- This is the spreader of a hand-cranked engine leveler. Datum: middle of its lower edge.
- The lower edge rolls on a steel roller, tread 28 mm in diameter and 14 mm wide between 45° flanges, up to 121 mm either side of the middle. After slack it must find the tread by itself.
- Two shackles hang below on 10 mm pins, in jaws 14 mm wide. Spacing: 310, 281 or 252 mm, set by moving one shackle. Chain links start 26 mm below the pins.
- Screw brackets stand at ±184 mm. Their legs are 12.2 mm apart, on M10 bolts 11.5 and 38.5 mm up.
- A travelling nut passes 57.5 mm up; a crank's stud sweeps round 207 mm from the middle.
- Load: 8.83 kN on the roller, up to 7.9 kN on one shackle; 1.5 times that without lasting bend.
- Damp, oily workshop; low cost; 10,000 a year.

The beam must carry 8.83 kN on one roller between two shackles. Bending is worst with the roller in the middle: 4415 N × 155 mm = 684 N m.

- **Section.** A flat bar on edge, 50 × 12 mm, sees 138 MPa. S355 yields at 2.6 times that; S235 would leave 1.7, close to the overload. The bar fits under the travelling nut.
- **Making.** Stock bar is sawn to 400 mm, drilled in a jig and powder coated. At 12 mm it is too thick to punch well.
- **Lower edge.** Corners of 1.5 mm radius slide down the roller's flanges. They leave a 9 mm flat, where I estimate a contact pressure of 1600 MPa. The roller will mark a track, which I accept.
- **Shackle holes.** One hole at one end and three at the other, 29 mm apart, give the spacings. Below each 13.5 mm hole 8.25 mm of steel remains: 7900 / (2 × 8.25 × 12) = 40 MPa in shear.
- **Bracket holes.** They are drilled 10.7 mm, to leave room for the coat.

CAD program (OpenSCAD, mm):

```openscad
// Beam.

$fn = 96;

BEAM_L = 400;
BEAM_H = 50;
BEAM_T = 12;
BEAM_R = 1.5;
SHACKLE_X = 155;
SHACKLE_STEP = 29;
SHACKLE_HOLE = 13.5;
SHACKLE_HOLE_Z = 15;
SHACKLE_HOLES_X = concat([-SHACKLE_X], [for (i = [0:2]) SHACKLE_X - i * SHACKLE_STEP]);
BRACKET_X = 184;
BRACKET_BOLTS_Z = [11.5, 38.5];
M10_HOLE = 10.5;  // ISO 273 fine, so that the screw's thrust can't tilt a bracket
COAT_ROOM = 0.2;  // for the beam's powder, in its bolt holes and between the legs
eps = 0.01;

module beam_hole(x, z, d) {
    translate([x, 0, z])
        rotate([90, 0, 0])
            cylinder(d = d, h = BEAM_T + 2 * eps, center = true);
}

module beam_holes() {
    for (x = SHACKLE_HOLES_X)
        beam_hole(x, SHACKLE_HOLE_Z, SHACKLE_HOLE);
    for (x = [-BRACKET_X, BRACKET_X], z = BRACKET_BOLTS_Z)
        beam_hole(x, z, M10_HOLE + COAT_ROOM);
}

module beam() {
    difference() {
        translate([0, 0, BEAM_H / 2])
            rotate([90, 0, 90])
                linear_extrude(height = BEAM_L, center = true)
                    offset(r = BEAM_R)
                        square([BEAM_T - 2 * BEAM_R, BEAM_H - 2 * BEAM_R], center = true);
        beam_holes();
    }
}

beam();
```
